Front frame of a plug-in mains supply: it closes the shell's mouth and takes 80 N from the handle and 50 N from the inlet, outward. 20,000 a year. Datum: front middle; x thickness, y rearward, z width, mm.

Shell: floor inside x −19.2, walls inside z ±41.2, open side x 20; lid from y 20.6. Rivets: walls (x 15.5, y 16); floor y 5.5, z −10, 10, 22.

Inlet: cut-out 27.5×20 in 0.8 panel, centre z 22.5. Handle screws: x ±14.4, z 0. Front-cover hooks, 3.8 wide: x ±14.3 high-z, ±6 low-z. Lamps 2×5: x −1.5, 13, z −38.6.

Release strip 14 wide, underside z 40.5: stop after 3.5.

Springs, 9 wide on 7 bridges, y 12.5, z 0, ±32: yours at x 20, the shell's on its floor.

Air: ten rows, z −32.9 to 7.6; holes stop a 5 mm ball. Driver, 12 across: y 24.8, z −17, ±33.5.

Two outward pulls act on a thin front plate, so it needs holding along both long edges. One edge bends into the open side's skin, whose flanges are riveted inside the shell's walls. The other bends into a 9.5 long foot with three rivets. Without the foot, the plate could hinge open about its single bend.

It is stamped from 0.8 galvanised steel, the thickness the inlet's snaps need. The front plate stays flat and carries the strip ties in the die.

The vents are 4.6 × 3.6 and follow the ten air rows. Four are left out round the handle screws.

A notch 15 wide takes the release strip; its floor at z 37.0 stops the strip after 3.5. The flanges are cut back for the front cover's hooks, and the foot is relieved round the shell's springs. Bites of 6.3 radius in the rear edge let the driver past at z −17 and ±33.5; a plain edge would stand 1.5 in its way. At z ±33.5 the bites alone would leave only 0.5 of steel beside the spring slots, so there the rear slots run out through the edge. Their bridges still join the skin at both ends, and the gaps, 4.6 from bridge to lid, stop a 5 mm ball.

The part in FreeCAD (millimetres):

```python
"""Collar."""

import math

import FreeCAD as App
import Part
from FreeCAD import Vector

T, BEND = 0.8, 0.8  # sheet and inner bend radius
HX = 20
HZ = 42
IX, IZ = HX - T, HZ - T  # inside of the skins
COLLAR_L = 20.3
FLANGE_X, RELIEF = 11, 1.2  # edge of the flanges inside the walls; width of bend reliefs
RIVET_X, RIVET_Y = 15.5, 16
FOOT_ZS, FOOT_L = (-36.5, 36.5), 9.5  # the collar's foot on the floor takes the pull of handle and cord
FOOT_RIVET_Y, FOOT_RIVET_ZS = 5.5, (22, 10, -10)
M3_CLEAR = 3.2
RIVET_HOLE = 2.5
VENT_PITCH = 5.8
FRONT_VENT = (4.6, 3.6)
FRONT_VENT_PITCH = 5.45
DRIVER_NOTCH_R = 6.3  # lets a screwdriver past the collar
SPRING_Y, SPRING_PITCH = 12.5, 32
BRIDGE, SLOT_W, SLOT_L = 7, 2, 10  # each spring wraps the bridge between two slots
BLADE_T = 0.7
BLADE_NOSE = 14
LATCH_ROOT, LATCH_SWING = 36.5, 5.5  # where the screws' grip ends, and the degrees from there to the stop
LOUVRE_Z = -32.9
LOUVRE_PITCH = 4.5
LOUVRE_LS = [32] * 5 + [29, 29, 20.4, 20.4, 29]  # shorter between the handle's legs
LOUVRE_MID = LOUVRE_Z + (len(LOUVRE_LS) - 1) * LOUVRE_PITCH / 2
HOOKS = [(-14.3, 1), (14.3, 1), (-6, -1), (6, -1)]  # x and wall
WINDOW_W = 4.6
BOSS_X = 14.4
LAMP_AT, LAMP_Z = [(-1.5, -2.7), (13, -3.3)], -38.6  # each lamp stops against a ledge behind its window
LAMP_W = 2
LAMP_H = 5
INLET_Z = 22.5
INLET_CUT = (27.5, 20)
BOARD_SCREWS = [(24.8, -17), (24.8, 33.5), (155.5, 33.5), (153, -33.5), (196, -33.5), (24.8, -33.5), (91, 16.5)]

X, Y, Z = Vector(1, 0, 0), Vector(0, 1, 0), Vector(0, 0, 1)

SPRINGS = [(SPRING_Y, k * SPRING_PITCH) for k in (1, 0, -1)]


def block(xs, ys, zs):
    """A box between two values on each axis."""
    return Part.makeBox(*(b - a for a, b in (xs, ys, zs)), Vector(xs[0], ys[0], zs[0]))


def centred(middle, size):
    """A box around its middle."""
    return block(*((m - s / 2, m + s / 2) for m, s in zip(middle, size)))


def folded(corners, run, t=T, bend=BEND):
    """A strip that is bent at right angles, from the corners of its outer skin."""
    points = [Vector(*p) for p in corners]
    ways = [(b - a).normalize() for a, b in zip(points, points[1:])]
    inward = [ways[0].cross(ways[1]).cross(way) for way in ways]
    outer = [points[0]]
    for k, corner in enumerate(points[1:-1]):
        outer += [corner - ways[k] * (bend + t), corner + ways[k + 1] * (bend + t)]
    outer.append(points[-1])
    inner = [p + inward[k // 2] * t for k, p in enumerate(outer)]

    skins = []
    for skin, radius in ((outer, bend + t), (inner, bend)):
        edges = []
        for k, (start, end) in enumerate(zip(skin, skin[1:])):
            if k % 2 == 0:
                edges.append(Part.LineSegment(start, end).toShape())
            else:
                centre = outer[k] + inward[k // 2] * (bend + t)
                middle = centre + (ways[k // 2] - ways[k // 2 + 1]).normalize() * radius
                edges.append(Part.Arc(start, middle, end).toShape())
        skins.append(edges)
    first, last = [Part.LineSegment(outer[k], inner[k]).toShape() for k in (0, -1)]
    section = Part.Wire(skins[0] + [last] + skins[1][::-1] + [first])
    return Part.Face(section).extrude(run)


def window(x, z, size, radius=0):
    """An opening through the front plate, with rounded corners if there is a radius."""
    opening = centred((x, T / 2, z), (size[0], T, size[1]))
    if radius:
        upright = [e for e in opening.Edges if abs(e.tangentAt(e.FirstParameter).y) > 0.5]
        opening = opening.makeFillet(radius, upright)
    return opening


def vents(middle_z, size, pitch, count, loaded):
    """A field of vents that keeps clear of the loaded places."""
    spots = [
        ((i - (count[0] - 1) / 2) * pitch[0], middle_z + (j - (count[1] - 1) / 2) * pitch[1])
        for i in range(count[0])
        for j in range(count[1])
    ]
    clear = [p for p in spots if all(math.dist(p, s) > VENT_PITCH - 0.4 for s in loaded)]
    return [window(x, z, size, T / 2) for x, z in clear]


edge, corner, (low, high) = IZ - T, T + BEND + RELIEF, FOOT_ZS
stop = IZ - BLADE_T - LATCH_ROOT * math.tan(math.radians(LATCH_SWING))
screws = [(s * BOSS_X, 0) for s in (-1, 1)]

collar = folded(
    [(FLANGE_X, corner, IZ), (HX, corner, IZ), (HX, corner, -IZ), (FLANGE_X, corner, -IZ)],
    Y * (COLLAR_L - corner),
)
collar = collar.cut(block((0, HOOKS[1][0] + WINDOW_W / 2), (0, RIVET_Y - 4.5), (-HZ, HZ)))  # room for the bezel's hooks
half = IZ - T - BEND - 0.5
collar = collar.fuse(folded([(HX, corner, -half), (HX, 0, -half), (0, 0, -half)], Z * (2 * half)))
collar = collar.fuse(block((0.1 - IX, HX - T - BEND - 0.5), (0, T), (-edge, edge)))  # the front plate
collar = collar.cut(block((-HX, T + BEND + 0.5 - IX), (0, T), (low - RELIEF, high + RELIEF)))
collar = collar.fuse(folded([(0, 0, low), (-IX, 0, low), (-IX, FOOT_L, low)], Z * (high - low)))
collar = collar.removeSplitter()
collar = collar.cut(
    [centred((-HX, y, z), (6 * T, 2 * BRIDGE, SLOT_L + 1)) for y, z in SPRINGS]  # room for the floor's springs
)

openings = [
    window(0, INLET_Z, INLET_CUT, 2),
    window(0, HZ, (BLADE_NOSE + 1, 2 * (HZ - stop))),  # its floor stops the latch
]
openings += [window(x, side * edge, (WINDOW_W, 3)) for x, side in HOOKS]
openings += [window(x, LAMP_Z - 1, (LAMP_W + 2.6, LAMP_H + 2.6)) for x, _ in LAMP_AT]
openings += [Part.makeCylinder(M3_CLEAR / 2, T, Vector(x, 0, z), Y) for x, z in screws]
collar = collar.cut(openings)
collar = collar.cut(
    vents(LOUVRE_MID, FRONT_VENT, (FRONT_VENT_PITCH, LOUVRE_PITCH), (6, len(LOUVRE_LS)), screws)
)

spring_slots = [(y + s * (BRIDGE + SLOT_W) / 2, z) for y, z in SPRINGS for s in (-1, 1)]
collar = collar.cut([centred((HX, y, z), (3 * T, SLOT_W, SLOT_L)) for y, z in spring_slots])
collar = collar.cut(
    [
        centred((HX, COLLAR_L, s * SPRING_PITCH), (3 * T, 2 * (COLLAR_L - SPRING_Y - BRIDGE / 2), SLOT_L))
        for s in (-1, 1)
    ]  # the outer rear slots run out through the edge
)

wall_rivets = Part.makeCylinder(RIVET_HOLE / 2, 2 * HZ, Vector(RIVET_X, RIVET_Y, -HZ))
floor_rivets = [
    Part.makeCylinder(RIVET_HOLE / 2, 3 * T, Vector(-HX, FOOT_RIVET_Y, z), X) for z in FOOT_RIVET_ZS
]
collar = collar.cut(wall_rivets).cut(floor_rivets)
front_screws = [at for at in BOARD_SCREWS if at[0] < COLLAR_L + DRIVER_NOTCH_R]
collar = collar.cut(
    [Part.makeCylinder(DRIVER_NOTCH_R, 2 * T, Vector(HX - 2 * T, y, z), X) for y, z in front_screws]
)

result = collar.removeSplitter()
Part.show(result)
```
